The trailing bogie of a rail robot needs a guard on each side, to keep hands off its rollers and to carry a decorative cover. Heights are from the deck below it, lengths from the swivel axis, widths from the rail's middle.

- It bolts to the edge of the bogie plate: a face 88 mm out, from 12 to 20 mm up, with M4 threads at ±28 mm, 16 mm up.
- The cover's rim lies 107 mm out. It is a hexagon with corners at (±70, 3), (±100, 50) and (±68, 102).
- The cover has holes for four 3.5 mm screws at ±49 mm, 17 and 70 mm up.
- Loads: the cover's weight and knocks.
- Moulds are not affordable at 120 a year.

I make it a shallow hexagonal tray, 19 mm deep, with its floor against the bogie plate and its open side toward the cover. The rim follows the cover's outline, so the two read as one body. Walls and floor are 2.5 mm.

Two feet inside, 12 mm across and 4 mm thick, take the M4 screws. They are driven from the open side, and the cover then hides them. The thicker pad spreads the heads' pressure where the whole guard hangs.

Four posts, 9 mm across, rise from the floor to the rim. Each has a 2.8 mm pilot, 12.5 mm deep, for a thread-forming screw. These go straight into the plastic, since the cover rarely comes off.

Printed in PA12 powder, the posts and feet cost nothing extra and there is no mould. The tray is symmetrical fore and aft, so the same piece, turned round, fits the other side. It is painted after printing.

The model, in CadQuery:

```python
"""Rear cheek."""

import cadquery as cq

CLEAR = {3: 3.4, 4: 4.5, 5: 5.5, 6: 6.6, 8: 9.0}
WALL = 2.5
TAPPING_PILOT = 2.8
BOSS = 9
CHEEK_OUTLINE = [(-70, 3), (70, 3), (100, 50), (68, 102), (-68, 102), (-100, 50)]
CHEEK_Y = (88, 107)
CHEEK_SCREWS, CHEEK_FEET = [(x, z) for x in (-49, 49) for z in (17, 70)], (-28, 28)
BOGIE_Z, BOGIE_T = 12, 8


def across(y):
    """A workplane across y, with local x, y along x, z; extrusion runs toward -y."""
    return cq.Workplane("XZ", origin=(0, y, 0))


def cheek_feet():
    return [(x, BOGIE_Z + BOGIE_T / 2) for x in CHEEK_FEET]


depth = CHEEK_Y[1] - CHEEK_Y[0]
hollow = across(CHEEK_Y[1]).polyline(CHEEK_OUTLINE).close().offset2D(-WALL).extrude(depth - WALL)
bosses = across(CHEEK_Y[1]).pushPoints(CHEEK_SCREWS).circle(BOSS / 2).extrude(depth)
feet = across(CHEEK_Y[0] + 4).pushPoints(cheek_feet()).circle(6).extrude(4)
pilots = across(CHEEK_Y[1] + WALL).pushPoints(CHEEK_SCREWS).circle(TAPPING_PILOT / 2).extrude(15)
foot_holes = across(CHEEK_Y[0] + 4).pushPoints(cheek_feet()).circle(CLEAR[4] / 2).extrude(4)

cheek = (
    across(CHEEK_Y[1])
    .polyline(CHEEK_OUTLINE)
    .close()
    .extrude(depth)
    .cut(hollow)
    .union(bosses)
    .union(feet)
    .cut(pilots)
    .cut(foot_holes)
)

result = cheek
```
